Each of a mower's two blade spindles turns at 3,600 rpm in a housing carried by the deck's 3 mm roof, so 400 housings are needed a year. Heights count from the roof's top face: the blade hangs 70 mm below, and the 17 mm wide V-belt, which drives both spindles, pulls at 35 mm above; the spindle's flange allows the housing down to 57 mm below, and the pulley allows it up to 23 mm above. The spindle runs in two sealed 25 × 52 × 15 bearings; if a blade strikes a stake, the drive clutch slips at 100 N·m, which means about 0.5 kN at the blade tip and 1.4 kN more in the belt's tight run than in its slack run, where a sprung idler keeps 0.2 kN, and everything below the roof is hit by wet grass and grit.

The bearings should stand well apart. I seat them 56 mm apart between centres, 46 mm below and 10 mm above the roof's face. When the other blade strikes a stake, both runs at this pulley can be tight, with 1.4 + 0.2 = 1.6 kN each. Together they load the upper bearing with at most 3.2 × 81 / 56 = 4.6 kN, within the 7.8 kN static rating of a 6205.

The housing is turned from C45 and zinc plated. It is 72 mm long and 66 mm across, with 7 mm of wall round the seats. Between the seats a 46 mm bore leaves a 3 mm shoulder for each outer ring, and a bearing goes in from either end. Since that takes two holdings, the second seat is bored with the part gripped on its finished outside.

A flange of 104 × 8 mm lies on top of the roof and spreads the load over the thin sheet. Its four M8 threads are 8 mm deep, one diameter, and the screws come from below.

The part in OpenSCAD (millimetres):

```openscad
// Spindle housing. Here z counts from the cutting plane, 71 mm below the roof's top face.

$fn = 180;
eps = 0.01;

T_SHEET = 3.04;
LEAD_IN = 0.5;
ROOF = 68;
DECK_TOP = ROOF + T_SHEET;
SPINDLE_BEARING = [25, 33.6, 52, 15];
HOUSING_PRESS = 0.02;
SEAT_Z = 17.5;
BEARING_SPAN = 56;
SEATS = [SEAT_Z, SEAT_Z + BEARING_SPAN];
BEARINGS_TOP = SEATS[1] + SPINDLE_BEARING[3];
HOUSING_Z = [SEAT_Z - LEAD_IN, BEARINGS_TOP + LEAD_IN];
HOUSING_D = 66;
HOUSING_FLANGE = [104, 8];
HOUSING_BORE = 46;
HOUSING_BOLT_R = 43;

r = HOUSING_D / 2;
flange = HOUSING_FLANGE[0] / 2;
low = HOUSING_Z[0];
top = HOUSING_Z[1];
collar = DECK_TOP + HOUSING_FLANGE[1];
seat = (SPINDLE_BEARING[2] - HOUSING_PRESS) / 2;
waist = HOUSING_BORE / 2;
shoulder = SEAT_Z + SPINDLE_BEARING[3];

// Points (radius, z) to revolve about z.
outside = [
    [r - 1, low], [r, low + 1], [r, DECK_TOP],
    [flange, DECK_TOP], [flange, collar - 1], [flange - 1, collar],
    [r, collar], [r, top - 1], [r - 1, top]
];
inside = [
    [seat + LEAD_IN, top], [seat, top - LEAD_IN], [seat, SEATS[1]],
    [waist, SEATS[1]], [waist, shoulder],
    [seat, shoulder], [seat, low + LEAD_IN], [seat + LEAD_IN, low]
];

module housing_bolts() {
    for (k = [0:3])
        rotate([0, 0, 45 + 90 * k])
            translate([HOUSING_BOLT_R, 0, DECK_TOP - eps])
                cylinder(r = 4, h = HOUSING_FLANGE[1] + 2 * eps);
}

module housing() {
    difference() {
        rotate_extrude()
            polygon(concat(outside, inside));
        housing_bolts();
    }
}

housing();
```
